- Keeps the windings off the steel at the front half of a stepper motor's stator, and guides the wires that cross from coil to coil.
- Datum: the shaft's axis, and the stator's front face as z = 0.
- Stator: 22 mm high, within 0.25 mm; eight poles 5.5 mm wide at 45°; slots reach 24.4 mm from the axis beside the poles and 25.2 mm midway between them, and open by 1.6 mm between the pole shoes. The shoes' backs start at the poles' sides, 17.4 mm from the axis along the pole, and lean 28° toward the bore from square to the pole. The rear half is lined from the other end, 10.7 mm deep.
- Coils: one a pole, from 18.3 to 23.1 mm from the axis, 2.9 mm thick, wound in place by a needle at 12 N.
- Twelve crossover wires, 0.48 mm thick, on four levels, clear of the needle's way.
- Room: a metal roof at z = 5.8 mm, 49.4 mm across flats, round a 32.7 mm hub.
- Winding up to 120 °C; 200,000 a year.

The part has to be insulator, bobbin and wire guide in one, which suits a moulding. Glass-filled PBT stands the 120 °C and the pull of the wire.

Eight liners, 1 mm thick, slide into the slots with 0.05 mm of play. They are 10.7 mm long. With the rear lining they take up 21.4 mm, so the two don't meet even in the thinnest stack, 21.75 mm.

Over each pole lies a 1 mm cap with edges of 0.75 mm radius, so that the wire doesn't bend sharply. The inner flange stands 4.2 mm high and holds the coil, whose top is at 3.9 mm.

The outer wall is only 3 mm high, because the crossovers run along its top. They hook behind eight posts in the corners, 2.4 mm thick and 2.3 mm high, outside the needle's way. Four levels of wire take 2 mm of that height, and the posts end 0.5 mm below the roof. The mould's draft is 0.5°.

CAD program (FreeCAD, mm):

```python
"""Front insulator. A boss in each corner carries a post; the crossover wires hook behind the posts and run along the top of the wall."""

import math
import FreeCAD as App
import Part
from FreeCAD import Vector

BORE = 31.0
POLES = 8
HALF_POLE = 180 / POLES
POLE_W, POLE_NECK, SHOE_SLOPE = 5.5, 17.4, 28
SLOT_BACK = 24.4
SLOT_CHORD = 25.2
SLOT_MOUTH = 1.6
ROOM = 25.0
LINER_T, LINER_GAP, LINER_L, LINER_R, MOULD_DRAFT = 1.0, 0.05, 10.7, 0.25, 0.5
RING_OUT, RING_BORE, RING_H, CAP_T, CAP_R = 24.4, 33.4, 4.2, 1.0, 0.75
BOSS_AT = 24.0
PIN_BOSS_D = 2.6
FRONT_WALL_H, WIRE_POST_D, WIRE_POST_H = 3.0, 2.4, 2.3  # the front insulator's wall, and its corner posts for the crossover wires
WIRE_D = 0.48
COIL_TURNS = 10
SEAT_FROM = 18.1
COIL_FROM = 18.3
COIL_L = COIL_TURNS * WIRE_D
COIL_IN_W = POLE_W + 2 * (LINER_GAP + LINER_T + 0.1)
UP = Vector(0, 0, 1)


def slope(degrees):
    return math.tan(math.radians(degrees))


def polar(r, degrees):
    return r * math.cos(math.radians(degrees)), r * math.sin(math.radians(degrees))


def turned(x, y, degrees):
    c, s = polar(1, degrees)
    return x * c - y * s, x * s + y * c


WIRE_POSTS = [polar(BOSS_AT, HALF_POLE * (2 * k + 1)) for k in range(POLES)]


def around(shape, start=0.0):
    """One copy of the shape per pole."""
    return [shape.rotated(Vector(0, 0, 0), UP, start + k * 360 / POLES) for k in range(POLES)]


def octagon(apothem, radius=0.0):
    corner = apothem / math.cos(math.radians(HALF_POLE))
    return [(*polar(corner, HALF_POLE * (2 * k + 1)), radius) for k in range(POLES)]


def slot_corners(inset=0.0, mouth=SLOT_MOUTH, reach=BORE / 2 - 1):
    """A winding slot about +x, from its mouth round to its mouth; inset moves its walls in."""
    side, back = POLE_W / 2 + inset, SLOT_BACK - inset
    neck = turned(POLE_NECK + inset * slope(45 - SHOE_SLOPE / 2), side, -HALF_POLE)
    lip = (neck[0] + (neck[1] + mouth / 2) * slope(SHOE_SLOPE - HALF_POLE), -mouth / 2)
    across, along = polar(1, HALF_POLE)
    chord = (SLOT_CHORD - inset - back * across) / along
    half = [(reach, -mouth / 2), lip, neck, turned(back, side, -HALF_POLE), turned(back, chord, -HALF_POLE)]
    return half + [(x, -y) for x, y in reversed(half)]


def slot_outline(corners, radius):
    return [(x, y, radius if abs(y) > SLOT_MOUTH else 0.0) for x, y in corners]


def outline_wire(outline, z, grow=0.0):
    """The wire at height z through counter-clockwise corners (x, y, radius), with its sides moved out by grow."""
    n = len(outline)
    points = [Vector(x, y, z) for x, y, _ in outline]
    sides = [(points[(i + 1) % n] - points[i]).normalize() for i in range(n)]
    bends = []
    for i in range(n):
        before, after = sides[i - 1], sides[i]
        out_before = Vector(before.y, -before.x, 0)
        out_after = Vector(after.y, -after.x, 0)
        middle = out_before + out_after
        corner = points[i] + middle * (grow / (1 + out_before.dot(out_after)))
        radius = outline[i][2]
        if radius:
            radius += grow
            setback = radius * math.tan(before.getAngle(after) / 2)
            start = corner - before * setback
            centre = start - out_before * radius
            bends.append((start, centre + middle.normalize() * radius, corner + after * setback))
        else:
            bends.append((corner, None, corner))
    edges = []
    for i, (start, middle, end) in enumerate(bends):
        if middle is not None:
            edges.append(Part.Arc(start, middle, end).toShape())
        edges.append(Part.LineSegment(end, bends[(i + 1) % n][0]).toShape())
    return Part.Wire(edges)


def drafted(outline, z_from, z_to, draft=MOULD_DRAFT):
    """A prism that has this outline at z = 0 and narrows downward by the mould's draft."""
    return Part.makeLoft([outline_wire(outline, z, z * slope(draft)) for z in (z_from, z_to)], True, True)


def winding_rooms(height):
    """The inside of the eight slot liners, through the whole insulator; the bosses stand into it."""
    slot = slot_outline(slot_corners(LINER_GAP + LINER_T, SLOT_MOUTH + 0.6), LINER_R)
    boss = Part.makeCone(PIN_BOSS_D / 2 + LINER_L * slope(MOULD_DRAFT), PIN_BOSS_D / 2 - height * slope(MOULD_DRAFT),
                         LINER_L + height, Vector(BOSS_AT, 0, -LINER_L))
    return around(drafted(slot, -LINER_L, height).cut(boss), HALF_POLE)


def winding_seat(height):
    """The room for a coil's end above one pole, whose cap has rounded edges for the wire."""
    back = SLOT_BACK - LINER_GAP - LINER_T
    side = (COIL_IN_W + 1) / 2
    plan = [(SEAT_FROM, -side, 0), (back, -side, 0), (back, side, 0), (SEAT_FROM, side, 0)]
    width = COIL_IN_W - 0.1
    cap = Part.makeBox(RING_OUT, width, 2 * CAP_T, Vector(0, -width / 2, -CAP_T))
    cap = cap.makeFillet(CAP_R, [e for e in cap.Edges if abs(e.Length - RING_OUT) < 1e-6])
    return drafted(plan, CAP_T - CAP_R, height).cut(cap)


def insulator_body(height):
    """End ring with eight winding seats, tip flanges and slot liners; z = 0 lies on the stack, the liners point down."""
    liner = drafted(slot_outline(slot_corners(LINER_GAP, SLOT_MOUTH + 0.3)[1:-1], LINER_R + LINER_T), -LINER_L, 0)
    ring = drafted(octagon(RING_OUT, 1), 0, height, -MOULD_DRAFT)
    bore = Part.makeCone(RING_BORE / 2, RING_BORE / 2 + height * slope(2 * MOULD_DRAFT), height)
    # the cone's seam lies in a slot mouth
    bore = bore.rotated(Vector(0, 0, 0), UP, HALF_POLE)
    body = ring.cut(bore).multiFuse(around(liner, HALF_POLE)).removeSplitter()
    body = body.cut(winding_rooms(height)).removeSplitter()
    return body.cut(around(winding_seat(height))).removeSplitter()


body = insulator_body(RING_H)
above_wall = Part.Face(outline_wire(octagon(ROOM), FRONT_WALL_H)).extrude(Vector(0, 0, RING_H - FRONT_WALL_H))
above_wall = above_wall.cut(Part.makeCylinder(COIL_FROM + COIL_L / 2, RING_H))
posts = [
    Part.makeCone(WIRE_POST_D / 2, WIRE_POST_D / 2 - WIRE_POST_H * slope(MOULD_DRAFT), WIRE_POST_H, Vector(x, y, FRONT_WALL_H))
    for x, y in WIRE_POSTS
]
insulator = body.cut(above_wall).multiFuse(posts).removeSplitter()

result = insulator
Part.show(result)
```
